Upper layer of a 24 V servo's case: it holds the gear shafts' upper ends and bolts the servo to its bracket. Datum: middle of the joint below it, z up, mm.

- Shell below: 65 × 30, corners R2.7. A 0.7 mm silicone cord in its rim, centred 0.8 in from the edge, seals the joint.
- Output bearing 19 × 6 at (−19.5, 0), from z 8.9; 1.05 kN sideways. An 8 mm shaft leaves above it through an 8 × 1 O-ring.
- Bushes: 4 × 2.4 at (7.9, 0.25), from z 15.1; 4 × 3.2 at (0, −5.2), from 15.3; 6 × 4 at (−5.77, 4.17), from 13.5, 870 N.
- Wheels on those four axes, radius/top: 11.45/2, 8.13/15, 8.31/13.2, 9.34/8.4.
- Motor housing at (17.5, 0): 26.6 across up to z 8.8; its screws reach 11.2, its shaft 15.7.
- Dowels, 2 mm, at (12.4, ±9.5), z 12.3 to 16.2.
- Thread-forming 2.2 mm screws from below at (±29.8, ±12.3), up to z 8.5.
- M2 × 22 screws from above, with a sealing coat under the head, at (−9.9, −11.9) and (3.8, 11.9); shell threads start at z −1.6.
- Label sunk into the roof at (15.2, 0): 16.4 × 21, 0.2 thick.
- Bracket face z 2; M4 bolts, 74.8 × 17.6.
- Hosed down, IP66. 20,000 a year.

Seats, posts, tabs and roof in one piece, 20,000 times a year, call for injection moulding. PA6-GF30 is stiff enough to hold the shafts in line.

- General walls are 1.6 mm with 0.6° draft, down to 1.1 mm where the wheels run close. The output bearing's collar and the 870 N bush's boss have 2.5 mm walls, but the collar is cut to 1.6 mm where that bush passes it on its way in. 1.6 mm ribs tie both to the side walls and screw posts.
- The bearing seat has 18 flats, 18.92 mm across, which yield locally and take up moulding scatter.
- The bush at (0, −5.2) ends at z 18.5, only 0.1 under the roof. A round pad, 0.9 high, leaves 1 mm of plastic over it.
- One dowel hole is round. The other is a slot, 0.3 mm longer towards the first, so a small pitch error doesn't jam the cover.
- The M2 heads sit in wells 1.5 deep, which leaves 3.3 mm of thread in the shell.
- The tabs are 4 mm thick, each with a rib to the end wall. Their holes open to the ends.

The part in CadQuery (millimetres):

```python
"""Gear cover."""

from math import acos, atan2, copysign, cos, degrees, dist, radians, sin, tan
import cadquery as cq

LENGTH, WIDTH, CORNER_R = 65, 30, 2.7
WALL = 1.6
DRAFT = 0.6
INSIDE_R = 0.5
CORNERS = [(x * (LENGTH / 2 - CORNER_R), y * (WIDTH / 2 - CORNER_R)) for x in (-1, 1) for y in (-1, 1)]
TOP_SCREWS = [(-9.9, -11.9), (3.8, 11.9)]
TAB_SPAN, TAB_Z, TAB_T, TAB_R, SKIRT_STEP = 82, 2, 4, 1.2, 0.15
MOUNT_X, MOUNT_Y, MOUNT_D, MOUNT_SLOT = 74.8, 17.6, 5.1, 2.6  # 1/5-scale servo mount, for M4 bolts
TAB_RIB_T, TAB_RIB_H, TAB_RIB_END, TAB_RIB_R = 1.3, 2.2, 40.5, 0.4
LEDGE_Z, LEDGE_FROM, LEDGE_TO = 17.2, -23.3, -5.7
NOSE_ANGLE, TAIL_ANGLE = 30, 10
ROOF_Z, ROOF_W, ROOF_FROM, ROOF_TO, ROOF_NOSE = 18.6, 26.7, -24, 26.2, -31.3
ROOF_SIDE_ANGLE, ROOF_END_ANGLE = 2.5, 11
BOSS_D, BOSS_Z, BOSS_CONE_D, BOSS_CONE_Z = 17.2, 19.6, 23.4, 14.8
PAD_D, PAD_H = 5.8, 0.9
BLEND_R = 0.25  # at the pad's foot and round the wells' mouths
WELL_D, WELL_DEPTH, WELL_BOSS_D = 4.1, 1.5, 5.6
LABEL_X, LABEL_L, LABEL_W, LABEL_T, LABEL_R = 15.2, 16.4, 21, 0.2, 0.8
POST_D, PILOT_D, PILOT_DEPTHS = 4.6, 1.7, (11.6, 9.4)  # screw bosses
TOP_HOLE_D = 2.2
SEAT_WALL, HEAVY_WALL = 1.5, 2.5  # round the small bushes, and round the seats of the last mesh
GEAR_ROOM, GEAR_HEADROOM = 0.22, 0.35  # beside and over the wheels
DOWELS = [(12.4, y * 9.5) for y in (-1, 1)]  # either side of the first gear, they line up the cover's bushes with those at the shafts' lower ends
DOWEL_D, DOWEL_L, DOWEL_Z, DOWEL_GRIP, DOWEL_WALL = 2, 8, 8.2, 4.1, 1.2
DOWEL_PLAY = 0.02
DOWEL_FLOAT, DOWEL_EDGE = 0.3, 0.3  # the cover's front hole is this much longer, in line with the rear one, and its lead-in
MOTOR_SHIFT, FAST_SHIFT, SLOW_SHIFT = 0.4, 0.3, 0.15
# Gears: module, teeth, shift
MOTOR_PINION, FIRST_WHEEL = (0.3, 11, MOTOR_SHIFT), (0.3, 53, -MOTOR_SHIFT)
FIRST_PINION, SECOND_WHEEL = (0.3, 10, FAST_SHIFT), (0.3, 54, -FAST_SHIFT)
SECOND_PINION, THIRD_WHEEL = (0.4, 10, SLOW_SHIFT), (0.4, 45, -SLOW_SHIFT)
THIRD_PINION, OUTPUT_WHEEL = (0.7, 10, SLOW_SHIFT), (0.7, 31, -SLOW_SHIFT)
END_PLAY = 0.1
OUTPUT_AT, SECOND_AT = (-19.5, 0), (0, -5.2)
MOTOR_AT = (17.5, 0)
FIRST_STUB_TO = 15
SECOND_HIGH, SECOND_STUB_TO = 18.4, 13.2
THIRD_STUB_TO, THIRD_NECK_TO = 8.4, 13.4  # its neck passes the second wheel
EDGE = 0.2  # lead-in on journals, bushes and bores
# Bushes: outside, length
FIRST_BUSH, SECOND_BUSH = (4, 2.4), (4, 3.2)
THIRD_BUSH = (6, 4)
BUSH_PROUD = 0.1
JOURNAL_TO = 16.3
OUTPUT_WHEEL_TO = 2
BEARING_D = 19
BEARING_W = 6
OUTER_RING_D = 16.6
BEARING_SEAT_D, SEAT_FLATS = BEARING_D - 0.08, 18
UPPER_BEARING_Z = 8.9
RING_RELIEF = 0.3  # behind each bearing's inner ring
BOSS_CORE_D, BOSS_CORE_W, BOSS_CORE_TO = 14, 2, 17.4  # a ring cored out of the boss
SEAL_GLAND_D = 9.6
SHAFT_HOLE_D = 8.15


def pitch_d(gear):
    module, teeth, _ = gear
    return module * teeth


def tip_d(gear):
    module, teeth, shift = gear
    return module * (teeth + 2 + 2 * shift)


def heading(a, b):
    return degrees(atan2(b[1] - a[1], b[0] - a[0]))


def polar(r, angle, about=(0, 0)):
    return about[0] + r * cos(radians(angle)), about[1] + r * sin(radians(angle))


def axis_between(a, mesh_a, b, mesh_b):
    """The axis, left of the line from a to b, whose gears mesh with those on a and on b."""
    to_a, to_b, span = sum(map(pitch_d, mesh_a)) / 2, sum(map(pitch_d, mesh_b)) / 2, dist(a, b)
    return polar(to_a, heading(a, b) + degrees(acos((to_a**2 + span**2 - to_b**2) / (2 * to_a * span))), a)


THIRD_AT = axis_between(OUTPUT_AT, (OUTPUT_WHEEL, THIRD_PINION), SECOND_AT, (THIRD_WHEEL, SECOND_PINION))
FIRST_AT = axis_between(SECOND_AT, (SECOND_WHEEL, FIRST_PINION), MOTOR_AT, (FIRST_WHEEL, MOTOR_PINION))
UPPER_BUSHES = [(FIRST_AT, FIRST_BUSH, FIRST_STUB_TO + END_PLAY), (SECOND_AT, SECOND_BUSH, SECOND_HIGH + END_PLAY - SECOND_BUSH[1]), (THIRD_AT, THIRD_BUSH, THIRD_NECK_TO + END_PLAY)]


def rounded_rect(length, width, r, at=(0, 0, 0)):
    return cq.Workplane("XY", origin=at).placeSketch(cq.Sketch().rect(length, width).vertices().fillet(r))


def outline(inset, z=0):
    """The case's plan, drawn in by inset."""
    return rounded_rect(LENGTH - 2 * inset, WIDTH - 2 * inset, CORNER_R - inset, (0, 0, z))


def discs(places, d, z=0):
    return cq.Workplane("XY", origin=(0, 0, z)).pushPoints(places).circle(d / 2)


def section(points, plane="XZ"):
    return cq.Workplane(plane).polyline(points).close()


def upper_edges(body):
    return body.faces().filter(lambda f: f.normalAt().z > 0.5).edges()


def ledge_section(inset):
    """Side view of the gear cover's lower body, drawn in by inset."""
    z, far = LEDGE_Z - inset, LENGTH / 2 + 1
    start, end = LEDGE_FROM + inset * tan(radians(NOSE_ANGLE / 2)), LEDGE_TO - inset * tan(radians(TAIL_ANGLE / 2))
    nose, tail = z - (far + start) * tan(radians(NOSE_ANGLE)), z - (far - end) * tan(radians(TAIL_ANGLE))
    return section([(-far, -1), (far, -1), (far, tail), (end, z), (start, z), (-far, nose)])


def roof_block(inset, edge_r):
    """The narrower block that stands on the ledge, drawn in by inset."""
    z, foot = ROOF_Z - inset, 7
    start, end, nose, half = ROOF_FROM + inset * tan(radians(NOSE_ANGLE / 2)), ROOF_TO - inset, ROOF_NOSE + inset, ROOF_W / 2 - inset
    nose_z = z - (start - nose) * tan(radians(NOSE_ANGLE))
    lean, tail = (z - foot) * tan(radians(ROOF_SIDE_ANGLE)), (z - foot) * tan(radians(ROOF_END_ANGLE))
    side = section([(nose - lean / 2, foot), (end + tail, foot), (end, z), (start, z), (nose, nose_z)]).extrude(WIDTH, both=True)
    front = section([(-half - lean, foot), (half + lean, foot), (half, z), (-half, z)], "YZ").extrude(LENGTH, both=True)
    return side.intersect(front).edges().filter(lambda e: e.Center().z > foot + 0.1).fillet(edge_r)


def hanging_boss(places, d, z_from, z_to):
    """Drafted bosses that are d across at z_from and grow toward their root at z_to."""
    height = abs(z_to - z_from)
    grown = d / 2 + height * tan(radians(DRAFT))
    cone = cq.Solid.makeCone(d / 2, grown, height, cq.Vector(0, 0, 0), cq.Vector(0, 0, copysign(1, z_to - z_from)))
    return cq.Workplane("XY", origin=(0, 0, z_from)).pushPoints(places).eachpoint(lambda loc: cone.moved(loc), True)


def ribs(spokes, z_from, z_to):
    """Drafted ribs (start, angle, length, width) that are that wide at z_to."""
    part = cq.Workplane("XY")
    lean = (z_to - z_from) * tan(radians(DRAFT))
    for at, angle, length, width in spokes:
        plane = cq.Plane(origin=(*at, z_from), xDir=(*polar(1, angle), 0), normal=(0, 0, 1))
        part = part.union(
            cq.Workplane(plane)
            .center(length / 2, 0)
            .rect(length - 2 * lean, width - 2 * lean)
            .workplane(offset=z_to - z_from)
            .rect(length, width)
            .loft()
        )
    return part


def bearing_seat(z):
    return cq.Workplane("XY", origin=(*OUTPUT_AT, z)).polygon(SEAT_FLATS, BEARING_SEAT_D, circumscribed=True)


def gear_room():
    """The hollow of the gear cover, with its bosses and ribs left standing."""
    ceiling, dowel_foot = ROOF_Z - WALL, DOWEL_Z + DOWEL_GRIP + 2 * END_PLAY
    room = outline(WALL).extrude(ROOF_Z, taper=DRAFT).intersect(ledge_section(WALL).extrude(WIDTH, both=True))
    room = upper_edges(room).fillet(INSIDE_R)
    room = (
        room.union(roof_block(WALL, INSIDE_R))
        .cut(hanging_boss(CORNERS + TOP_SCREWS, POST_D, 0, ROOF_Z))
        .cut(hanging_boss(TOP_SCREWS, WELL_D + 2.2, ceiling - WALL, ROOF_Z))
        .cut(hanging_boss(DOWELS, DOWEL_D + 2 * DOWEL_WALL, dowel_foot, ROOF_Z))
        .cut(ribs([(at, copysign(90, at[1]), 4, DOWEL_D + DOWEL_WALL) for at in DOWELS], dowel_foot, ROOF_Z))
    )
    for (at, (outside, _), z), wall in zip(UPPER_BUSHES, (SEAT_WALL, SEAT_WALL, HEAVY_WALL)):
        room = room.cut(hanging_boss([at], outside + 2 * wall, z + BUSH_PROUD, ROOF_Z))
    # The bearing's collar is tied to both side walls and to the front screw's post
    room = room.cut(hanging_boss([OUTPUT_AT], BEARING_D + 2 * HEAVY_WALL, UPPER_BEARING_Z, ROOF_Z))
    room = room.cut(ribs([(OUTPUT_AT, angle, WIDTH / 2, WALL) for angle in (90, -90, heading(OUTPUT_AT, TOP_SCREWS[0]))], UPPER_BEARING_Z, ROOF_Z))
    # Ribs carry the last mesh's force from the third gear's boss to the side wall and the rear screw's post
    spokes = [(THIRD_AT, 90, 10, WALL), (THIRD_AT, heading(THIRD_AT, TOP_SCREWS[1]), dist(THIRD_AT, TOP_SCREWS[1]), WALL)]
    room = room.cut(ribs(spokes, UPPER_BUSHES[2][2] + BUSH_PROUD, ROOF_Z))
    for at, wheel, top in ((OUTPUT_AT, OUTPUT_WHEEL, OUTPUT_WHEEL_TO), (THIRD_AT, THIRD_WHEEL, THIRD_STUB_TO), (SECOND_AT, SECOND_WHEEL, SECOND_STUB_TO)):
        room = room.union(hanging_boss([at], tip_d(wheel) + 2 * GEAR_ROOM, top + GEAR_HEADROOM, 0))
    room = room.union(hanging_boss([FIRST_AT], tip_d(FIRST_WHEEL) + 2 * GEAR_ROOM, UPPER_BUSHES[0][2] + BUSH_PROUD, 0))
    # The third bush passes the collar on its way in
    return room.union(hanging_boss([THIRD_AT], THIRD_BUSH[0] + 2 * EDGE + 0.1, UPPER_BUSHES[2][2] + BUSH_PROUD, 0))


def lead_in(places, d, z, way, size=0.3):
    """Chamfers for the mouths of holes that start at z and run up (way 1) or down (-1)."""
    cone = cq.Solid.makeCone(d / 2 + size, d / 2, size, cq.Vector(0, 0, 0), cq.Vector(0, 0, way))
    return cq.Workplane("XY", origin=(0, 0, z)).pushPoints(places).eachpoint(lambda loc: cone.moved(loc), True)


# Lower body with its sloping ledge
cover = outline(0, TAB_Z).extrude(ROOF_Z, taper=DRAFT).intersect(ledge_section(0).extrude(WIDTH, both=True))
cover = upper_edges(cover).fillet(0.4)

# Skirt, set back a little under the tabs
skirt = outline(SKIRT_STEP).extrude(TAB_Z).union(
    cq.Workplane("XY").box(LENGTH - 2 * CORNER_R, WIDTH, TAB_Z, centered=(True, True, False))
)
cover = cover.union(skirt)

# Mounting tabs, each with two slotted holes and a rib
holes = [(x * MOUNT_X / 2, y * MOUNT_Y / 2) for x in (-1, 1) for y in (-1, 1)]
slots = [((x, y), 90 - copysign(90, x), TAB_SPAN - MOUNT_X, MOUNT_SLOT) for x, y in holes]
tabs = (
    rounded_rect(TAB_SPAN, WIDTH, TAB_R, (0, 0, TAB_Z))
    .extrude(TAB_T, taper=DRAFT)
    .faces(">Z")
    .edges()
    .fillet(0.3)
    .cut(hanging_boss(holes, MOUNT_D, TAB_Z, TAB_Z + TAB_T))
    .cut(ribs(slots, TAB_Z, TAB_Z + TAB_T))
)
cover = cover.union(tabs)
for side in (-1, 1):
    root, top = side * (LENGTH / 2 - 0.3), TAB_Z + TAB_T
    rib = (
        section([(root, top - 1), (side * TAB_RIB_END, top - 1), (side * TAB_RIB_END, top), (root, top + TAB_RIB_H)])
        .extrude(TAB_RIB_T / 2, both=True)
        .faces(">Z")
        .edges("not |Y")
        .fillet(TAB_RIB_R)
    )
    cover = cover.union(rib)

# Roof, output boss with its cone, pad over the second gear, bosses round the screw wells
cover = cover.union(roof_block(0, 0.5))
foot, rim = BOSS_CONE_D / 2, BOSS_D / 2
boss = (
    cq.Workplane("XZ", origin=(*OUTPUT_AT, 0))
    .polyline([(0, BOSS_CONE_Z - 1), (foot + 0.05, BOSS_CONE_Z - 1), (foot, BOSS_CONE_Z), (rim + 0.25, ROOF_Z - 0.05), (rim - 0.2, BOSS_Z), (0, BOSS_Z)])
    .close()
    .revolve(360, (0, 0, 0), (0, 1, 0))
    .edges(">Z")
    .fillet(0.6)
)
pad = hanging_boss([SECOND_AT], PAD_D, ROOF_Z + PAD_H, ROOF_Z).edges(">Z").fillet(0.4)
cover = (
    cover.union(boss)
    .union(pad)
    .union(hanging_boss(TOP_SCREWS, WELL_BOSS_D, ROOF_Z, LEDGE_Z - 3))
    .edges(cq.selectors.NearestToPointSelector((*SECOND_AT, ROOF_Z)))
    .fillet(BLEND_R)
)

# Hollow, seats and holes
shoulder = UPPER_BEARING_Z + BEARING_W
core_h = BOSS_CORE_TO - shoulder
core_lean = core_h * tan(radians(DRAFT))
core_in, core_out = (BOSS_CORE_D - BOSS_CORE_W) / 2, (BOSS_CORE_D + BOSS_CORE_W) / 2
boss_core = (
    cq.Workplane("XZ", origin=(*OUTPUT_AT, shoulder))
    .polyline([(core_in, 0), (core_out, 0), (core_out - core_lean, core_h), (core_in + core_lean, core_h)])
    .close()
    .revolve(360, (0, 0, 0), (0, 1, 0))
)
cover = (
    cover.cut(gear_room())
    .cut(bearing_seat(UPPER_BEARING_Z).extrude(BEARING_W))
    .cut(lead_in([OUTPUT_AT], BEARING_SEAT_D, UPPER_BEARING_Z, 1, 0.4))
    .cut(discs([OUTPUT_AT], OUTER_RING_D, shoulder).extrude(RING_RELIEF))
    .cut(boss_core)
    .cut(discs([OUTPUT_AT], SEAL_GLAND_D, shoulder).extrude(JOURNAL_TO - shoulder))
    .cut(lead_in([OUTPUT_AT], SEAL_GLAND_D, shoulder + RING_RELIEF, 1, EDGE))
    .cut(hanging_boss([OUTPUT_AT], SHAFT_HOLE_D, BOSS_Z, shoulder))
)
for at, (outside, length), z in UPPER_BUSHES:
    cover = cover.cut(discs([at], outside, z).extrude(length))
    cover = cover.cut(lead_in([at], outside, z + BUSH_PROUD, 1, EDGE))

dowel_foot = DOWEL_Z + DOWEL_GRIP + 2 * END_PLAY
dowel_depth = DOWEL_L - DOWEL_GRIP + 0.3
dowel_slot = cq.Workplane("XY", origin=(*DOWELS[0], dowel_foot)).slot2D(DOWEL_D + DOWEL_PLAY + DOWEL_FLOAT, DOWEL_D + DOWEL_PLAY, 90)
cover = cover.cut(dowel_slot.extrude(dowel_depth))
cover = cover.cut(discs([DOWELS[1]], DOWEL_D + DOWEL_PLAY, dowel_foot).extrude(dowel_depth))
for x, y in DOWELS:
    reach = DOWEL_D / 2 + DOWEL_EDGE
    mouth = cq.selectors.BoxSelector(
        (x - reach, y - reach, dowel_foot - 0.1), (x + reach, y + reach, dowel_foot + 0.1), boundingbox=True
    )
    cover = cover.edges(mouth).chamfer(DOWEL_EDGE)

for pair, depth in zip((CORNERS[:2], CORNERS[2:]), PILOT_DEPTHS):
    cover = cover.cut(hanging_boss(pair, PILOT_D, depth, 0))
cover = (
    cover.cut(lead_in(CORNERS, PILOT_D, 0, 1, 0.4))
    .cut(hanging_boss(TOP_SCREWS, TOP_HOLE_D, ROOF_Z - WELL_DEPTH, 0))
    .cut(discs(TOP_SCREWS, WELL_D, ROOF_Z).extrude(-WELL_DEPTH))
    .edges("%CIRCLE")
    .filter(lambda e: abs(e.Center().z - ROOF_Z) < 0.01 and abs(e.radius() - WELL_D / 2) < 0.01)
    .fillet(BLEND_R)
    .cut(rounded_rect(LABEL_L + 0.3, LABEL_W + 0.3, LABEL_R + 0.15, (LABEL_X, 0, ROOF_Z)).extrude(-LABEL_T))
)

result = cover
```
